Background: two vibrating track feeders on an assembly table reach out over its edge. Each sits on a horizontal arm, and this post holds the arm up.

- Foot: a plate 100 x 64 x 15 mm on the table. Two M8 screws come up through it, 40 apart along the track, and enter the post by 19.
- Top: the arm's underside, 106 mm above the table. Two M8 come down, 36 apart along the track, and enter by 18. The arm is 40 wide.
- Load: up to 9.9 kg with its centre 85 above the post's top, and a tilting moment of 5 N m.
- The feeder shakes along the track at 50 Hz. The post must ring at 100 Hz or more in every direction.
- Height is set elsewhere with shims, so no dowels.
- 24 a year.

Strength is no issue here; resonance is. The post is 106 - 15 = 91 mm tall. I treat it as a cantilever on a rigid foot with a stiff load on top.

A 20 mm thick plate, 60 wide, would ring at about 66 Hz across its thickness, too near the feeder's 50 Hz. Doubling the thickness makes it eight times as stiff. A block of 60 x 40 mm rings at about 190 Hz across the track and 280 Hz along it, where the shaking acts. The load's own length and the give of the real foot will take some of that margin.

Aluminium is stiff enough at this size. The block is milled from bar to square ends, as both faces carry the feeder's alignment. Each end has two M8 threads 24 mm deep, which leaves room below screws that enter by 18 to 19 mm. The 40 mm thickness also matches the arm. It is anodised.

CAD program (FreeCAD, mm):

```python
"""Outrigger post."""

import FreeCAD as App
import Part
from FreeCAD import Vector

UP = Vector(0, 0, 1)
DOWN = Vector(0, 0, -1)


def grid(xs, ys, zs):
    """Every point of the given coordinates; each is one number or several."""
    xs, ys, zs = (v if isinstance(v, (tuple, list)) else (v,) for v in (xs, ys, zs))
    return [Vector(x, y, z) for x in xs for y in ys for z in zs]


def pair(half, middle=0):
    return (middle - half, middle + half)


def moved(points, x=0, y=0, z=0):
    return [p + Vector(x, y, z) for p in points]


TABLE_Z = 825
DIAL_Z = 1005
NEST = (44, 56, 30)
NEST_Z = DIAL_Z + NEST[2]
NEST_TOP = NEST_Z - TABLE_Z
HIGH_FLOOR = NEST_TOP + 35
BASE = (100, 64, 15)
UPRIGHT_BOLTS = grid(pair(20), 0, 0)
TRACK_Z = -12
LINEAR_H = 90
LINEAR_SHIM = 1
OUTRIGGER_H, OUTRIGGER_POST = 36, 60
OUTRIGGER_T, OUTRIGGER_BOLTS = 40, grid(pair(18), 0, 0)  # post and arm are too stiff to ring with their feeder


def holes(points, way, d, depth):
    """Plain holes; a thread is drawn at its major diameter."""
    return [Part.makeCylinder(d / 2, depth, p, way) for p in points]


def upright(width, top, thick):
    """A plate that stands on an upright base."""
    plate = Part.makeBox(width, thick, top - BASE[2], Vector(-width / 2, -thick / 2, BASE[2]))
    return plate.cut(holes(moved(UPRIGHT_BOLTS, z=BASE[2]), UP, 8, 24))


def feeder_level(floor):
    return floor + TRACK_Z - LINEAR_H - LINEAR_SHIM


top = feeder_level(HIGH_FLOOR) - OUTRIGGER_H
part = upright(OUTRIGGER_POST, top, OUTRIGGER_T)
part = part.cut(holes(moved(OUTRIGGER_BOLTS, z=top), DOWN, 8, 24))

result = part
Part.show(result)
```
